Each stator slot of a 230 V servo motor needs insulation between its copper coils and the iron.

Slot section, from the motor's axis:
- twelve slots, between parallel-sided teeth 8 mm wide;
- bottom at 46.8 mm, measured along a tooth, with corners of R0.8;
- backs of the tooth tips at 33.8 mm, with corners of R0.5;
- mouth 3 mm wide, through which a winding needle works;
- stack length 160 mm.

The backs of the tooth tips must be covered too, since the wire lies against them. Copper must keep its distance from the iron where it leaves the slot. Every tenth of a millimetre taken here is lost to copper. Winding temperature is up to 155 °C. Yearly need: 36,000.

At 36,000 a year the liner has to come off a strip. PPSU strip, 0.32 mm thick, is creased in rolls to the slot's shape and sheared to length; PPSU stands the 155 °C.

The peak of 230 V is 325 V, and the servo drive's pulses can double it at the end of a long cable, so in service the film sees up to 650 / 0.32 = 2.0 kV/mm. The winding's test against the iron, at 1500 V, peaks at 2.1 kV and puts 6.6 kV/mm on it. PPSU holds about 15 kV/mm, more than twice that. Thicker strip would only take room from the copper.

The path follows the slot 0.03 mm inside the iron, with 0.5 mm inner bends. Its two lips turn in behind the tooth tips and stop 3.2 mm apart, 0.1 mm clear of the mouth on each side, so the needle does not catch them. At 166 mm long it stands 3 mm out of the stack at each end, which keeps the copper off the iron's edge.

CAD program (CadQuery, mm):

```python
"""Slot liner."""

import math
import cadquery as cq

STACK_L = 160
SLOTS = 12
SLOT_PITCH = 360 / SLOTS
TOOTH_W = 8
SLOT_BOTTOM = 46.8  # along a tooth
SHOE_BACK = 33.8  # along a slot
LINER_T, LINER_R, LINER_PLAY, LINER_OVER = 0.32, 0.5, 0.03, 3
LINER_LIPS = 3.2  # between the lips that line the backs of the shoes
LINER_L = STACK_L + 2 * LINER_OVER


def polar(radius, degrees):
    return radius * math.cos(math.radians(degrees)), radius * math.sin(math.radians(degrees))


def beside_slot(along, across):
    """A point given along and across a tooth, seen from the slot beside it, which lies on +x."""
    c, s = polar(1, SLOT_PITCH / 2)
    return along * c + across * s, along * s - across * c


def liner_corners(inset):
    """The corners of the slot, this far inside the iron."""
    c, s = polar(1, SLOT_PITCH / 2)
    flank, bottom, back = TOOTH_W / 2 + inset, SLOT_BOTTOM - inset, SHOE_BACK + inset
    half = [beside_slot((back - flank * s) / c, flank), beside_slot(bottom, flank)]
    return [*[(u, -v) for u, v in half], (bottom / c, 0), *half[::-1]]


def slot_prism(inset, radius):
    """The slot's rounded section over the liner's length, this far inside the iron."""
    return (
        cq.Workplane("XY")
        .polyline(liner_corners(inset))
        .close()
        .extrude(LINER_L)
        .edges("|Z")
        .fillet(radius)
    )


# the gap between the lips, through the back wall only
opening = (
    cq.Workplane("XY")
    .box(2 * LINER_T, LINER_LIPS, LINER_L, centered=(False, True, False))
    .translate((SHOE_BACK, 0, 0))
)

liner = (
    slot_prism(LINER_PLAY, LINER_R + LINER_T)
    .cut(slot_prism(LINER_PLAY + LINER_T, LINER_R))
    .cut(opening)
)

result = liner
```
